- Carries a suction cup under a pick robot's moving plate and leads the vacuum to it.
- Datum: the plate's underside. The plate is 3 mm thick, with a 10.5 mm hole.
- The cup's seat lies 30 to 40 mm below the datum, the tube fitting's seat 20 to 30 mm above it.
- The cup has an M5 male thread 6 mm long and a 2 mm bore; the fitting has an M5 thread 4 mm long. Each seals on a 1 mm washer.
- It is tightened from above and below with two spanners, and must come out for cleaning.
- Loads: a 0.1 kg disc, and 200 N upwards if the cup jams on the table.
- Clean, dry room air. One a year.

I turn the stem from 14 mm hexagon brass bar. A 4 mm length of the hexagon is left standing just under the plate, so the second spanner gets its flats without any milling. It also takes the 200 N: about 83 mm² of it bears round the hole, which is 2.4 MPa.

Above the hexagon the stem is M10 x 1, for a thin nut on top of the plate. A relief of 8.6 mm diameter, 2 mm long, lets the thread end inside the plate's thickness, so the hexagon seats flat.

The stem runs from 34 mm below to 27 mm above the datum. Both ends are tapped M5, 7 mm deep, and the cup's 6 mm thread, less its washer, can't touch bottom. The bore between is 4.2 mm, the tapping size, and far wider than the cup's own 2 mm, so it doesn't choke the suction. Nickel plating keeps the brass bright.

CAD program (FreeCAD, mm):

```python
"""Cup stem. The hexagon bears under the platform at z = 0 and takes the second spanner. M10 x 1 outside, an M5 port at each end."""

import math

import FreeCAD as App
import Part
from FreeCAD import Vector

LEAD_IN = 0.5
STEM_D = 10
STEM_TOP = 27
STEM_BOTTOM = -34
STEM_HEX = 14
STEM_HEX_H = 4
STEM_BORE = 4.2
STEM_RELIEF = 8.6
STEM_RELIEF_L = 2
STEM_PORT = 5
STEM_PORT_TAP = 7


def lathe_outline(*points):
    """A half section in (radius, z), ready to revolve."""
    corners = [Vector(x, 0, z) for x, z in points]
    return Part.Face(Part.makePolygon(corners + corners[:1]))


r, bore, port = STEM_D / 2, STEM_BORE / 2, STEM_PORT / 2
stem = lathe_outline(
    (port, STEM_BOTTOM), (r - LEAD_IN, STEM_BOTTOM), (r, STEM_BOTTOM + LEAD_IN), (r, 0),
    (STEM_RELIEF / 2, 0), (STEM_RELIEF / 2, STEM_RELIEF_L), (r, STEM_RELIEF_L), (r, STEM_TOP - 0.7), (r - 0.7, STEM_TOP), (port, STEM_TOP),
    (port, STEM_TOP - STEM_PORT_TAP), (bore, STEM_TOP - STEM_PORT_TAP), (bore, STEM_BOTTOM + STEM_PORT_TAP), (port, STEM_BOTTOM + STEM_PORT_TAP),
).revolve(Vector(0, 0, 0), Vector(0, 0, 1), 360)

hex_r = STEM_HEX / 2 / math.cos(math.radians(30))
corners = [
    Vector(hex_r * math.cos(math.radians(60 * i)), hex_r * math.sin(math.radians(60 * i)), -STEM_HEX_H)
    for i in range(6)
]
hexagon = Part.Face(Part.makePolygon(corners + corners[:1])).extrude(Vector(0, 0, STEM_HEX_H))
hexagon = hexagon.cut(Part.makeCylinder(bore, STEM_HEX_H, Vector(0, 0, -STEM_HEX_H)))

result = stem.fuse(hexagon).removeSplitter()
Part.show(result)
```
